- Gives a curtain motor its grip on a round rod of 16 to 38 mm, painted, plated or wooden.
- Drum: 26 across at the front, 26.6 at the rear, with eight ribs along it, 0.5 high, 1.2 wide at the front and 1.8 at the rear.
- Side faces: a collar behind and a disc in front, both 29.4 across, 25.6 apart. The tyre goes on from the front, before the disc.
- Speed: the drum turns at 64 rpm, and the surface must run at 0.1 m/s.
- Load: pressed on the rod with 27 to 53 N. It must pass on 15 N without slipping, also at the lowest press.
- Housing opening: 31 across.
- It stands in a sunny window, may rest for weeks on one spot, and must not mark the rod. 100,000 a year.

The speed sets the diameter: 100 mm/s at 64 rpm needs a 30 mm tread. That leaves 0.5 mm of clearance in the opening and, on the drum, 2 mm of rubber at the front and 1.7 mm at the rear.

At the lowest press the tyre needs a friction of 15 / 27 = 0.56. Silicone can give this on clean rods, stands sun and warmth, and doesn't stain paint. Glossy rods are to be tested. It is moulded as a separate ring and stretched over the drum, whose taper makes it tighter toward the rear.

Stretch alone could let it creep round under load, so eight grooves in the bore sit on the drum's ribs and leave 1.5 mm of rubber over them at the front and 0.9 mm at the rear. The length of 25.6 mm fills the space between collar and disc, which stop it from walking. The edges are chamfered by 0.3 mm. On the drum they are level with the disc in front and the collar behind, so no lip stands free to be peeled off. For this the outside is moulded with a taper, from 30 mm at the front to 29.4 mm at the rear, which the drum spreads to 30 mm. A straight ring would be spread there from 30 to 30.5 mm: its edge would stand 0.3 mm proud of the collar, and 0.3 mm of the clearance would be lost.

The model, in CadQuery:

```python
"""Tyre, as moulded. Z starts at its rear face, against the collar, and runs to the front."""

import math

import cadquery as cq

DRAFT = 0.7
WHEEL_D = 30
WHEEL_FRONT = -15.5
WHEEL_REAR = 18.5
DISC_T = 2.6
COLLAR = 5.8
TYRE_EDGE = 0.3
TYRE_REAR_D = 29.4  # the drum spreads it to WHEEL_D
DRUM_D = 26
TYRE_KEYS = 8
DRUM_L = WHEEL_REAR - WHEEL_FRONT - DISC_T
TYRE_L = DRUM_L - COLLAR


def tyre_keys(width, height):
    """Ribs along the drum that keep the tyre from creeping."""
    spread = 2 * TYRE_L * math.tan(math.radians(DRAFT))
    key = (
        cq.Workplane("XY")
        .rect(2 * height + spread, width + spread)
        .workplane(offset=TYRE_L)
        .rect(2 * height, width)
        .loft(ruled=True)
        .val()
    )
    return (
        cq.Workplane("XY")
        .polarArray(DRUM_D / 2, 180 / TYRE_KEYS, 360, TYRE_KEYS)
        .eachpoint(lambda loc: key.moved(loc))
    )


tyre = (
    cq.Workplane("XZ")
    .polyline([(0, 0), (TYRE_REAR_D / 2, 0), (WHEEL_D / 2, TYRE_L), (0, TYRE_L)])
    .close()
    .revolve(360, (0, 0, 0), (0, 1, 0))
    .edges("%CIRCLE")
    .chamfer(TYRE_EDGE)
    .cut(cq.Workplane("XY").circle(DRUM_D / 2).extrude(TYRE_L))  # stretched over the drum's taper
    .cut(tyre_keys(1.2, 0.5))
)

result = tyre
```
